Three reaction wheels spin at 7,000 rpm inside a satellite full of loose wiring. Each needs a cover that keeps the wires off it, 36 a year.

Measure from the front face of the wheel's hub flange, along the shaft. The flange is 44 mm across. A register on it, 32.96 mm in diameter and 1 mm high, centres the cover. The rotor is 32 mm in diameter and reaches 14 mm; a 7 mm boss in its middle reaches 16 mm. Three M2 cap screws on a 39.6 mm circle, at 60, 180 and 300 degrees, clamp cover and hub together to the structure. They are 8 mm long, the hub takes 3 mm of that, and the structure should get 3 mm. The heads are 3.8 mm across. The motor's leads, a bundle of 1.5 mm, leave at 0 degrees with their middle 1.8 mm above the flange.

Launch brings 12 g, and the air inside must escape as the pressure falls.

Everything here is round about the shaft, so I turn the can from 6061 bar and then drill and slot it. The 33 mm bore fits the register with 0.04 mm of play and has a 0.3 mm lead-in. That leaves 0.5 mm around the rotor, enough because the register keeps the can centred. The roof's inside is at 17 mm, 1 mm over the boss.

The can carries only its own 10 g or so, so wall and roof are 1 mm thick. The outside is then 35 mm across, and the screw heads clear it by 0.4 mm. The flange matches the hub's 44 mm and is 2 mm thick, which leaves the screws the 3 mm they need in the structure.

One slot, 2.8 mm wide and 2.8 mm high, runs out through wall and flange at 0 degrees. It passes the leads, and the air escapes around them, so no other vent is needed.

CAD program (CadQuery, mm):

```python
"""Wheel can. z runs along the shaft from the back of the hub's flange, so the brief's datum, the flange's front face, lies at z = 3."""

import math
import cadquery as cq

FLANGE_D = 44
FLANGE_T = 3
WHEEL_PCD = 39.6
CAN_ID = 33
CAN_WALL = 1
CAN_FLANGE_T = 2
CAN_ROOF_Z = 20
CAN_NOTCH = 2.8
LEAD_IN = 0.3
CLEAR = {1.6: 1.8, 2: 2.2, 2.5: 2.7, 3: 3.2, 4: 4.5}


def polar(radius, angle, at=(0, 0)):
    return (at[0] + radius * math.cos(math.radians(angle)), at[1] + radius * math.sin(math.radians(angle)))


def half_section(points):
    """The half section of a turned piece, from (radius, z) points."""
    return cq.Workplane("XZ").polyline(points).close()


WHEEL_SCREW_ATS = [polar(WHEEL_PCD / 2, 60 + 120 * k) for k in range(3)]
CAN_TOP = CAN_ROOF_Z + CAN_WALL
CAN_OUTSIDE = [(CAN_ID / 2 + CAN_WALL - LEAD_IN, CAN_TOP), (CAN_ID / 2 + CAN_WALL, CAN_TOP - LEAD_IN), (CAN_ID / 2 + CAN_WALL, FLANGE_T + CAN_FLANGE_T),
               (FLANGE_D / 2, FLANGE_T + CAN_FLANGE_T)]
CAN_BORE = [(CAN_ID / 2 + LEAD_IN, FLANGE_T), (CAN_ID / 2, FLANGE_T + LEAD_IN), (CAN_ID / 2, CAN_ROOF_Z)]

can = (
    half_section([(FLANGE_D / 2, FLANGE_T), *CAN_OUTSIDE[::-1], (0, CAN_TOP), (0, CAN_ROOF_Z), *CAN_BORE[::-1]])
    .revolve(360, (0, 0, 0), (0, 1, 0))
    .copyWorkplane(cq.Workplane("XY", origin=(0, 0, FLANGE_T + CAN_FLANGE_T)))
    .pushPoints(WHEEL_SCREW_ATS)
    .hole(CLEAR[2])
)

# lets the leads and the air out
notch = cq.Workplane("XY", origin=(0, 0, FLANGE_T)).box(FLANGE_D, CAN_NOTCH, CAN_NOTCH, centered=(False, True, False))

result = can.cut(notch)
```
